In a small gearbox a fixed, hardened 2 mm pin (0/-0.002) carries two steel gears, one above the other, and this part holds the pin's free upper end in the aluminium lid. The lid has a blind 4 H9 seat, 1.8 mm deep, and is lowered over the pin in one straight move with the part already in it; the pin then ends 0.1 mm short of the seat's floor. The upper gear's end face turns 0.25 mm below the mouth of the seat at up to 380 rpm in grease and must not rub on the lid, the pin presses sideways with up to 250 N, and 8,000 pieces are made a year.

Two jobs meet here: a sideways seat for the pin and a thrust face for a turning steel gear. Phosphor bronze does both in grease, and the part is plain turned work.

It is 2 mm long in a 1.8 mm seat, so it stands 0.2 mm proud. The gear runs against bronze with 0.05 mm nominal clearance and never touches the lid.

The outside is 4.05 mm, turned to h8, which stays tight over the whole H9 range. Pressing closes the bore by about 0.01 mm, so it starts at 2.04 mm and still slips over the pin. The chamfer on the outside leads into the seat, and the one in the bore finds the pin as the lid comes down.

The pin enters by 1.9 mm. Less the chamfer and the pin's end radius, 1.55 mm bears, so the pressure is 250 / (2 × 1.55) = 81 MPa with no rotation.

The part in FreeCAD (millimetres):

```python
"""Pin bush."""

import FreeCAD as App
import Part
from FreeCAD import Vector

SMALL_LEAD_IN = 0.15
CENTRE_PIN_D = 2
BUSH_D = 4
BUSH_LENGTH = 2
BUSH_PRESS = 0.05
BUSH_PLAY = 0.04


def rims(part, z, diameter):
    """The circular edges of that diameter at that height."""
    return [e for e in part.Edges if isinstance(e.Curve, Part.Circle) and abs(e.Curve.Center.z - z) < 1e-3 and abs(2 * e.Curve.Radius - diameter) < 1e-3]


bush = Part.makeCylinder((BUSH_D + BUSH_PRESS) / 2, BUSH_LENGTH)
bush = bush.makeChamfer(SMALL_LEAD_IN, rims(bush, BUSH_LENGTH, BUSH_D + BUSH_PRESS))
bush = bush.cut(Part.makeCylinder((CENTRE_PIN_D + BUSH_PLAY) / 2, BUSH_LENGTH + 2, Vector(0, 0, -1)))
bush = bush.makeChamfer(SMALL_LEAD_IN, rims(bush, 0, CENTRE_PIN_D + BUSH_PLAY))

result = bush
Part.show(result)
```
